Motors leave us with the output shaft bare and its key fitted. We want a cover that protects both in transit, stays on when the box is shaken, and is pulled off by hand before use.

From the motor's mounting face, the shaft is 14 across and ends at 30, where it has a 0.5 chamfer and, in the middle, an M4 tapped hole sunk to 5 across. Below 5 it widens in a cone to 15 at 3.8, and a fixed pilot stands 3 high round it. The key is 5 wide, runs from 7.5 to 27.5 and its top is 9 from the axis. Its keyway is 3 deep and open at the shaft's end. The shaft is ground and may be oily, so trapped air must not push the cover off. There are no limits beyond the shaft's end, and no load but handling. One per motor, 50,000 a year.

LDPE is soft enough to spring over the shaft and cannot scratch it. The cap is injection moulded with a 0.9 wall and 0.5° of draft.

It starts at 4, clear of the pilot, and ends 0.9 beyond the shaft. The bore is 14.5 at the mouth, flared to 15.1 to pass the cone. A ridge, 5.6 wide inside and 9.9 from the axis, covers the key. It has 0.3 at each side at the mouth, and the draft leaves 0.1 at the key's far end.

Three ribs grip the shaft. They stand on a 13.6 circle, so each is pushed out by 0.2 and the wall springs. They lie at 120°, away from the key, and slope at their start.

A 2 mm vent in the end lets air out. It sits 6.5 off the axis, over the open keyway, because the flat round the shaft's tapped hole would shut off a hole in the middle.

The model, in FreeCAD:

```python
"""Shaft cap."""

import math

import FreeCAD as App
import Part
from FreeCAD import Vector

SHAFT_END = 30
CAP_Z, CAP_WALL, CAP_END, CAP_EDGE, CAP_DRAFT = 4, 0.9, 0.9, 0.4, 0.5
CAP_BORE, RIDGE_W, RIDGE_TOP = 14.5, 5.6, 9.9  # inside, at z = 0
CAP_MOUTH, CAP_MOUTH_L = 15.1, 0.8  # lead-in
VENT_D, VENT_Y = 2, 6.5
GRIP_D, GRIP_W, GRIP_L = 13.6, 1, 14  # three ribs that pinch the shaft as the wall springs out


def drafted(grow, height, angle):
    """A prism that rises from a level outline, with its sides leaning in by the draft."""
    lean = math.tan(math.radians(angle))  # the draft counts from z = 0
    wires = [outline(grow, z, z * lean) for z in (CAP_Z, CAP_Z + height)]
    return Part.makeLoft(wires, True, True)


def outline(grow, z, inset):
    radius = CAP_BORE / 2 + grow - inset
    half = RIDGE_W / 2 + grow - inset
    top = RIDGE_TOP + grow - inset
    corner = 0.6 - inset  # at the top of the ridge
    root = 0.6 + inset  # where the ridge meets the round

    root_x = half + root
    root_y = math.sqrt((radius + root) ** 2 - root_x ** 2)
    to_axis = Vector(-root_x, -root_y, 0).normalize()
    to_middle = (to_axis + Vector(-1, 0, 0)).normalize()
    root_center = Vector(root_x, root_y, z)
    diagonal = corner * math.sqrt(0.5)

    right = [
        root_center + to_axis * root,
        root_center + to_middle * root,
        Vector(half, root_y, z),
        Vector(half, top - corner, z),
        Vector(half - corner + diagonal, top - corner + diagonal, z),
        Vector(half - corner, top, z),
    ]
    left = [Vector(-p.x, p.y, p.z) for p in right]
    curves = [
        Part.Arc(right[0], right[1], right[2]),
        Part.LineSegment(right[2], right[3]),
        Part.Arc(right[3], right[4], right[5]),
        Part.LineSegment(right[5], left[5]),
        Part.Arc(left[5], left[4], left[3]),
        Part.LineSegment(left[3], left[2]),
        Part.Arc(left[2], left[1], left[0]),
        Part.Arc(left[0], Vector(0, -radius, z), right[0]),
    ]
    return Part.Wire([c.toShape() for c in curves])


def edges_at(shape, z):
    return [e for e in shape.Edges if abs(e.CenterOfMass.z - z) < 1e-3]


cap = drafted(CAP_WALL, SHAFT_END + CAP_END - CAP_Z, CAP_DRAFT)
cap = cap.makeFillet(CAP_EDGE, edges_at(cap, SHAFT_END + CAP_END))
cap = cap.cut(drafted(0, SHAFT_END - CAP_Z, CAP_DRAFT))
cap = cap.makeFillet(CAP_EDGE * 0.75, edges_at(cap, SHAFT_END))
cap = cap.cut(Part.makeCone(CAP_MOUTH / 2, CAP_BORE / 2 - 0.05, CAP_MOUTH_L, Vector(0, 0, CAP_Z)))

y = -GRIP_W / 2
profile = Part.makePolygon([
    Vector(GRIP_D / 2, y, SHAFT_END),
    Vector(GRIP_D / 2, y, SHAFT_END - GRIP_L + 3),
    Vector(CAP_BORE / 2, y, SHAFT_END - GRIP_L),
    Vector(CAP_BORE / 2 + 0.2, y, SHAFT_END),
    Vector(GRIP_D / 2, y, SHAFT_END),
])
rib = Part.Face(profile).extrude(Vector(0, GRIP_W, 0))
ribs = [rib.rotated(Vector(0, 0, 0), Vector(0, 0, 1), angle) for angle in (30, 150, 270)]
cap = cap.multiFuse(ribs).removeSplitter()

cap = cap.cut(Part.makeCylinder(VENT_D / 2, CAP_END, Vector(0, VENT_Y, SHAFT_END)))

result = cap
Part.show(result)
```
